Design the tube that keeps the sea out of a lowered camera at 6000 m: 60.5 MPa outside, 68 MPa in the proof test. We build five a year.

Datum: lower end, z = 0, on the axis.
- Caps close both ends, their shoulders 599 mm apart. Spigots are 88.65 mm across and 27 long, each with two O-rings in grooves of 82.6 mm root, made for an 88.7 mm bore. Six M5 screws per cap on radius 51, from 30°.
- A 4 mm dowel at 60° on the same radius clocks the upper cap.
- Saddles of 57 mm radius hold the tube from +y. A 7.5 mm ball in each stands 1.5 mm proud, at z = 276.5 and 399.5.
- Clamp bands with liners 8 mm wide pass round at z = 287 and 410.
- A chassis with discs of 82.6 mm slides through from the top. Two shoes on it, turned to 83.5 mm across, press on the bore from z = 33 to 95 and lead the camera's heat into the tube.

The saddles fix 114 mm outside, and the seals leave the thinnest ring, at 88.7 mm. There the stress is 1.732 × 60.5 × 114² / (114² - 88.7²) = 266 MPa, 298 in the test. Titanium grade 5 yields at 828 MPa and doesn't rust under the clamps.

Five a year means bored bar, not a forging. The bore is honed to 83.5 mm right through, which suits the heat shoes and gives the discs 0.45 mm a side. Each end is then bored for the seals to a depth of 29 mm, of which the first 3 mm are a lead-in that spares the O-rings.

Two recesses, 8.5 wide and 0.5 deep, keep the liners in place. Round dimples 1.6 mm deep take the balls and leave 13.65 mm of wall. All screw holes are blind, in the end faces, so nothing pierces the side. The M5 threads run 15 mm deep. They sit in the thin ring, so their edges are the place to watch in the proof test.

The model, in CadQuery:

```python
"""Pressure tube."""

import math
import cadquery as cq

TUBE_Z = 430  # height of the tube's lower end in the whole instrument, where BAND_ZS are measured too; the model itself starts at z = 0
BAND_ZS = (717, 840)
PITCH = {5: 0.8}
DOWEL_D = 4
EDGE = 0.5  # broken edge
TUBE_D, TUBE_L = 114, 599
TUBE_BORE = 83.5  # H9
SEAL_D, SEAL_L = 88.7, 29  # H8 land of the AS4716 gland for O-rings and PTFE back-up rings of size 236
LEAD_L, LEAD_R = 3, 0.8  # 15 degree lead-in of a seal
RECESS_W, RECESS_DEPTH = 8.5, 0.5  # seats of the band liners
CAP_BOLT_R, CAP_BOLTS, CAP_BOLT_START = 51, 6, 30
KEY_ANGLE = 60
KEY_DEPTH = 8
SADDLE_BOLT_DROP = 10.5
DIMPLE_D = 7.938
DIMPLE_DEPTH = 1.6
LINER_R = TUBE_D / 2 - RECESS_DEPTH


def circle_of(radius, count, start=0):
    turns = [math.radians(start + k * 360 / count) for k in range(count)]
    return [(radius * math.cos(t), radius * math.sin(t)) for t in turns]


def turned(points):
    """A turned piece from its outline, as (radius, z)."""
    return cq.Workplane("XZ").polyline(points).close().revolve(360, (0, 0, 0), (0, 1, 0))


def drilled(d, depth):
    """A pointed hole, up from the origin."""
    return turned([(0, 0), (d / 2, 0), (d / 2, depth), (0, depth + 0.3 * d)])


def tapped(size, depth):
    """Threads of that depth, drilled three pitches further."""
    core = round(size - PITCH[size] + 0.04, 1)
    core_depth = round(depth + 3 * PITCH[size], 1)
    return turned([
        (0, 0), (size / 2, 0), (size / 2, depth), (core / 2, depth),
        (core / 2, core_depth), (0, core_depth + 0.3 * core)])


CAP_BOLTS_AT = circle_of(CAP_BOLT_R, CAP_BOLTS, CAP_BOLT_START)
KEY_AT = circle_of(CAP_BOLT_R, 1, KEY_ANGLE)
LOCATOR_ZS = [z - SADDLE_BOLT_DROP for z in BAND_ZS]
TUBE_MOUTH = [(SEAL_D / 2 + LEAD_R, 0), (SEAL_D / 2, LEAD_L), (SEAL_D / 2, SEAL_L), (TUBE_BORE / 2, SEAL_L + (SEAL_D - TUBE_BORE) / 2)]
TUBE_RECESSES = [z - TUBE_Z - RECESS_W / 2 for z in BAND_ZS]
DIMPLES_AT = [(0, TUBE_D / 2, z - TUBE_Z) for z in LOCATOR_ZS]

r = TUBE_D / 2
outside = [(r - EDGE, TUBE_L), (r, TUBE_L - EDGE), (r, EDGE), (r - EDGE, 0)]
tube = turned(TUBE_MOUTH + [(x, TUBE_L - z) for x, z in TUBE_MOUTH[::-1]] + outside)

for z in TUBE_RECESSES:
    tube = tube.cut(cq.Workplane("XY", origin=(0, 0, z)).circle(r + 10).circle(LINER_R).extrude(RECESS_W))

for x, y, z in DIMPLES_AT:
    tube = tube.cut(cq.Workplane("XY").sphere(DIMPLE_D / 2).translate((x, y - DIMPLE_DEPTH + DIMPLE_D / 2, z)))

bolt_hole = tapped(5, 15)
for x, y in CAP_BOLTS_AT:
    tube = tube.cut(bolt_hole.translate((x, y, 0)))
    tube = tube.cut(bolt_hole.mirror("XY").translate((x, y, TUBE_L)))

key_hole = drilled(DOWEL_D, KEY_DEPTH).mirror("XY")
for x, y in KEY_AT:
    tube = tube.cut(key_hole.translate((x, y, TUBE_L)))

result = tube
```
